The robot's wiring climbs through the middle of a greased, turning column. Please design the duct that keeps the two apart.

Measure upward from the underside of the base's ceiling, on the swivel axis. The ceiling is 18 mm thick with a 50 mm bore. Its underside has three M5 threads on a 66 mm circle and, round the bore, a recess 55.6 mm across and 1.5 deep for a 50 × 2 O-ring. Other screw heads stand there from 52 mm radius outward. Above the ceiling a gearbox with a 54 mm bore turns round the duct. A 50 mm lip seal in the turret sits from 117 to 125 mm, and the turret's cable room opens at 128 mm.

Six cables pass: 13, 12, 10, 10, 6 and 6 mm. They twist as the turret swings 170° each way at up to 140°/s. We need 1,200 a year.

The duct stands still while a seal runs round it, so it needs a smooth, round steel track. I turn it in one piece from thick C45 tube. A flange welded to thin tube could pull the track out of round. At 140°/s the surface moves only 2.44 rad/s × 25 mm = 61 mm/s, so the steel stays unhardened. It is blackened.

The outside is 49.96 mm, which slips into the 50 mm bore and leaves 2 mm to the turning gearbox. The bore is 44 mm. The six cables fill 459 of its 1,520 mm², about 30%, so they have room to twist. Both mouths are chamfered 1 mm to spare the sheaths.

A flange 78 mm across and 5 thick bears on the ceiling and squeezes the 2 mm O-ring to 1.5. It has three 5.5 mm holes. The pipe ends at 127 mm, 2 mm past the seal and just below the cable room's floor.

The part in build123d (millimetres):

```python
"""Cable pipe."""

import math
from functools import cache
from typing import NamedTuple
from build123d import *

PLAY = 0.04  # off the diameter of a pilot or a slip fit
DIAMOND_PLAY, DIAMOND_PRESS = 0.02, 0.015  # off the diameter of a diamond pin's head, and on that of its shank
SLOT_GIVE = 0.5  # each way, along the slot for the second of two dowels
PITCH = {3: 0.5, 4: 0.7, 5: 0.8, 6: 1, 8: 1.25, 10: 1.5, 12: 1.75, 25: 1.5, 32: 1.5}
CLEAR = {3: 3.4, 4: 4.5, 5: 5.5, 6: 6.6, 8: 9, 10: 11, 12: 13.5}
SINK = {3: 6.5, 4: 8, 5: 10, 6: 11, 8: 15, 10: 18, 12: 20}  # counterbores for the heads of socket screws
DRILL_POINT = 140


def across_z(z, way=1, x=0, y=0):
    return Plane((x, y, z), x_dir=(1, 0, 0), z_dir=(0, 0, way))


def polar(radius, angle):
    return radius * math.cos(math.radians(angle)), radius * math.sin(math.radians(angle))


def ring(diameter, count, start=0):
    return tuple(polar(diameter / 2, start + 360 * k / count) for k in range(count))


class Holes(NamedTuple):
    """Drilled holes that enter at plane and run against its normal."""

    plane: Plane
    spots: list
    d: float
    depth: float
    kind: str = "drilled"  # or tapped, reamed
    through: bool = True
    sink: tuple = (0, 0)  # counterbore: diameter, depth
    fine: float = 0  # the pitch of a fine thread

    @property
    def pitch(self):
        return self.fine or PITCH.get(self.d, 0.5)

    @property
    def drill(self):
        return {"tapped": round(self.d - self.pitch, 2), "reamed": self.d - (0.2 if self.d <= 13 else 0.25)}.get(self.kind, self.d)

    @property
    def drill_depth(self):
        return self.depth if self.through or self.kind == "drilled" else self.depth + 2 * (self.pitch if self.kind == "tapped" else 0.5)

    def cutter(self):
        sink_d, sink_depth = self.sink
        mouth = [(sink_d / 2, 0), (sink_d / 2, -sink_depth), (self.d / 2, -sink_depth)] if sink_d else [(self.d / 2, 0)]
        point = self.drill / 2 / math.tan(math.radians(DRILL_POINT / 2))
        foot = [(0, -self.depth)] if self.through else [(self.drill / 2, -self.depth), (self.drill / 2, -self.drill_depth), (0, -self.drill_depth - point)]
        return turned([(0, 0), *mouth, (self.d / 2, -self.depth), *foot])

    def threads(self):
        """The same holes as a bought unit lists them."""
        ends = [[list(self.plane.from_local_coords((x, y, z))) for z in (0, -self.depth)] for x, y in self.spots]
        return [{"male": False, "d": self.d, "pitch": self.pitch, "from": mouth, "to": foot} for mouth, foot in ends]


class Slot(NamedTuple):
    """A milled slot that enters at plane. It fits a dowel across, and leaves it room along the plane's X."""

    plane: Plane
    d: float
    depth: float
    spots: list = [(0, 0)]

    def cutter(self):
        with BuildPart() as slot:
            extrude(stadium(-SLOT_GIVE, SLOT_GIVE, self.d / 2), amount=-self.depth)
        return slot.part


class Screws(NamedTuple):
    """A set of socket screws that draws grip of metal onto a joint face. Planes look toward the heads."""

    size: int
    length: int
    grip: float
    spots: list

    def seats(self, joint):
        return [joint.location * Pos(x, y, self.grip) for x, y in self.spots]

    def tapped(self, joint, through=0):
        return Holes(joint, self.spots, self.size, through or self.length - self.grip + 2 * PITCH[self.size], "tapped", bool(through))

    def clear(self, joint, sunk=0):
        return Holes(joint.offset(self.grip + sunk), self.spots, CLEAR[self.size], self.grip + sunk, sink=(SINK[self.size], sunk) if sunk else (0, 0))


def turned(profile):
    """The solid that a closed (radius, z) profile sweeps about Z."""
    with BuildPart() as solid:
        with BuildSketch(Plane.XZ):
            with BuildLine():
                Polyline(*dict.fromkeys((round(r, 6), round(z, 6)) for r, z in profile), close=True)
            make_face()
        revolve(axis=Axis.Z)
    return solid.part


def broken(corners):
    """A profile from (radius, z) corners; a third number is that corner's chamfer."""
    points = []
    for before, (r, z, *edge), after in zip([corners[-1], *corners], corners, [*corners[1:], corners[0]]):
        for other in (before, after) if edge else ():
            step = edge[0] / math.hypot(other[0] - r, other[1] - z)
            points.append((r + (other[0] - r) * step, z + (other[1] - z) * step))
        if not edge:
            points.append((r, z))
    return points


def machine(*features):
    """Cuts holes, bores and marks into the part that is being built."""
    for feature in features:
        cutter = feature.cutter()
        add([feature.plane.location * Pos(x, y) * cutter for x, y in feature.spots], mode=Mode.SUBTRACT)


def stadium(x0, x1, radius):
    with BuildSketch() as outline:
        with Locations(((x0 + x1) / 2, 0)):
            SlotCenterToCenter(x1 - x0, 2 * radius)
    return outline.sketch


@cache
def make_dowel(d, length):
    return turned(broken([(0, 0), (d / 2, 0, 0.1 * d), (d / 2, length, 0.1 * d), (0, length)]))


@cache
def make_diamond_pin(d, length, shank):
    """A round shank, and a head that is relieved to two lands: they fit the hole along Y, and leave room along X."""
    foot, head = (d + DIAMOND_PRESS) / 2, (d - DIAMOND_PLAY) / 2
    with BuildPart() as pin:
        add(turned(broken([(0, 0), (foot, 0, 0.1 * d), (foot, shank), (head, shank), (head, length, 0.1 * d), (0, length)])))
        with BuildSketch(across_z(shank)):
            Circle(d)
            Polygon((0.4 * d, 0), (0, 0.7 * d), (-0.4 * d, 0), (0, -0.7 * d), align=None, mode=Mode.SUBTRACT)
        extrude(amount=length, mode=Mode.SUBTRACT)
    return pin.part


class Dowels(NamedTuple):
    """ISO 2338 pins, or diamond pins, across a joint face. They are pressed that deep into the piece behind the plane, and slip into the other."""

    d: float
    length: float
    sunk: float
    spots: list
    pilot: tuple = ()  # for diamond pins: the spot toward which they are relieved, where a pilot or a round pin locates the joint

    def pins(self, joint):
        if self.pilot:
            return [joint.location * Pos(x, y, -self.sunk) * Rot(0, 0, math.degrees(math.atan2(y - self.pilot[1], x - self.pilot[0]))) * make_diamond_pin(self.d, self.length, self.sunk) for x, y in self.spots]
        return [joint.location * Pos(x, y, -self.sunk) * make_dowel(self.d, self.length) for x, y in self.spots]

    def pressed(self, joint):
        return Holes(joint, self.spots, self.d, self.sunk, "reamed", False)

    def slip(self, joint, through=0):
        """The holes of the piece before the plane: blind ones enter at the joint, the others at its back."""
        if through:
            return Holes(joint.offset(through), self.spots, self.d, through, "reamed")
        return Holes(Plane(joint.location * Rot(180, 0, 0)), [(x, -y) for x, y in self.spots], self.d, self.length - self.sunk + 1, "reamed", False)

    def round_and_diamond(self):
        """A pair as one round pin and one diamond pin."""
        first, second = self.spots
        return self._replace(spots=[first]), self._replace(spots=[second], pilot=first)

    def hole_and_slot(self, joint):
        """For a pair whose distance another maker sets: a blind hole for the first pin, and for the second a slot that points at it."""
        holes = self.slip(joint)
        first, second = (holes.plane.from_local_coords((x, y, 0)) for x, y in holes.spots)
        return holes._replace(spots=holes.spots[:1]), Slot(Plane(second, x_dir=first - second, z_dir=holes.plane.z_dir), self.d, holes.depth)


class Cycloid(NamedTuple):
    """The case's flange bears on z = 0; the carrier's face looks to +z. Teeth and the discs' lobes aren't drawn"""

    ratio: int
    rated: int
    flange: float
    body: float
    below: float
    face: float
    carrier: float
    crank_circle: float
    sun: float
    bore: float
    case_screws: Screws
    carrier_screws: Screws
    grams: int
    grease: tuple = ()  # where grease passes through, if not by the middle

    @property
    def dowels(self):
        return Dowels(8, 20, 10, [polar(self.carrier / 2 - 9, side * 112.5) for side in (-1, 1)])

    @property
    def levels(self):
        """Where planets, hold flange, both discs and output flange begin."""
        first, last = 20 - self.below, self.face - 25
        return 1 - self.below, 9 - self.below, first, (first + last) / 2, last

    @property
    def races(self):
        return 14.5 - self.below, self.face - 17


GREASE_RADIUS = 45
REDUCER_1 = Cycloid(48, 490, 222, 188, 13, 59, 150, 112, 74, 54, Screws(8, 35, 18, ring(206, 8, 22.5)), Screws(10, 35, 18, ring(120, 8, 22.5)), 9500, ((0, -GREASE_RADIUS),))
DISC_Z = 255  # the turret's underside, where reducer 1 bears; DISC_Z, WELL_FLOOR, CEILING and PIPE_TOP are heights above the robot's foot, but the pipe is drawn from the ceiling's underside
WELL_FLOOR = DISC_Z - REDUCER_1.face
CEILING = WELL_FLOOR - REDUCER_1.carrier_screws.grip
PIPE_D, PIPE_BORE, PIPE_TOP, PIPE_FLANGE = 50, 44, 305, 78
PIPE_SCREWS = Screws(5, 14, 5, ring(66, 3))
PIPE_LENGTH = PIPE_TOP - CEILING
PIPE_PROFILE = [(PIPE_BORE / 2, -PIPE_SCREWS.grip, 1), (PIPE_FLANGE / 2, -PIPE_SCREWS.grip, 0.5), (PIPE_FLANGE / 2, 0, 0.5), (PIPE_D / 2 - PLAY / 2, 0), (PIPE_D / 2 - PLAY / 2, PIPE_LENGTH, 1), (PIPE_BORE / 2, PIPE_LENGTH, 1)]
PIPE_HOLES = PIPE_SCREWS.clear(across_z(0, -1))

with BuildPart() as pipe:
    add(turned(broken(PIPE_PROFILE)))
    machine(PIPE_HOLES)

result = pipe.part
```
